Between a pipette's plunger stem and its piston runs this part, which also forms the upper stop of the stroke; 0.1 mm of wear there shifts the dose by 1.3 µL. Measured upward from the stop face, a ring of Ø3.5 to 5.2 that looks down, it passes a Ø2.9 hole and enters the stem at 40.9, where a Ø2.44 hole must lock it up to 45 and an M2 thread runs from 45.9 to 51.4. The piston's flat cap presses up against it 2 mm below the stop face with 4.0 N at rest and takes a push of up to 7.2 N over 19.9 mm; the joint is tightened from below, and 20,000 a year must survive autoclaving.

Wear at the stop matters more than strength here, so the rod is stainless steel, 304. At 20,000 a year it is cold headed from wire and its thread rolled, which wastes almost nothing.

The head is 2 mm thick, as the gap between stop and cap demands, and Ø4.5. It meets the stop ring on about 3.6 mm², so 4 N presses with 1.1 MPa. It takes about 5.5 mm of wire, 2.2 diameters, short enough to upset without buckling. A hexagon socket, 2 across flats and 1.2 deep, takes the key from below.

The shank is Ø2.5. That leaves 0.2 mm a side in the Ø2.9 hole and is 0.06 tight in the stem's Ø2.44, which keeps the thread from working loose without glue. It ends in a 45° shoulder down to the Ø1.74 blank from which the M2 is rolled. The thread is 5.1 mm long and stops 0.4 short of the end of its hole.

The part in CadQuery (millimetres):

```python
"""Rod. Its head is the upper stop and drives the piston; its other end is screwed into the stem.

Z points up from the head's lower face, which lies 2 mm below the stop face.
"""

import math

import cadquery as cq

ROD_R = 1.25
ROD_L = 47
ROD_HEAD_R = 2.25
ROD_HEAD_H = 2
SCREW_R, SCREW_PITCH, SCREW_L, ROD_STEP = 1, 0.4, 6, 0.5  # M2 on the rod's end
RUN_OUT = ROD_L + ROD_STEP + SCREW_PITCH  # where that thread ends; the stem is counterbored up to there
SCREW_BLANK_R, HEX_AF, HEX_DEPTH = SCREW_R - 0.325 * SCREW_PITCH, 2, 1.2

tip = ROD_L + SCREW_L
rod = (
    cq.Workplane("XZ")
    .polyline([
        (0, 0), (ROD_HEAD_R, 0), (ROD_HEAD_R, ROD_HEAD_H), (ROD_R, ROD_HEAD_H),
        (ROD_R, ROD_L), (SCREW_BLANK_R, ROD_L + ROD_R - SCREW_BLANK_R),
        (SCREW_BLANK_R, RUN_OUT), (SCREW_R, RUN_OUT), (SCREW_R, tip), (0, tip),
    ])
    .close()
    .revolve(360, (0, 0), (0, 1))
)
rod = rod.edges("%CIRCLE").filter(lambda e: abs(e.Center().z - ROD_HEAD_H) < 1e-4).fillet(0.2)
rod = rod.edges("<Z").fillet(0.5)

socket = cq.Workplane("XY").polygon(6, HEX_AF / math.cos(math.pi / 6)).extrude(HEX_DEPTH)

result = rod.cut(socket)
```
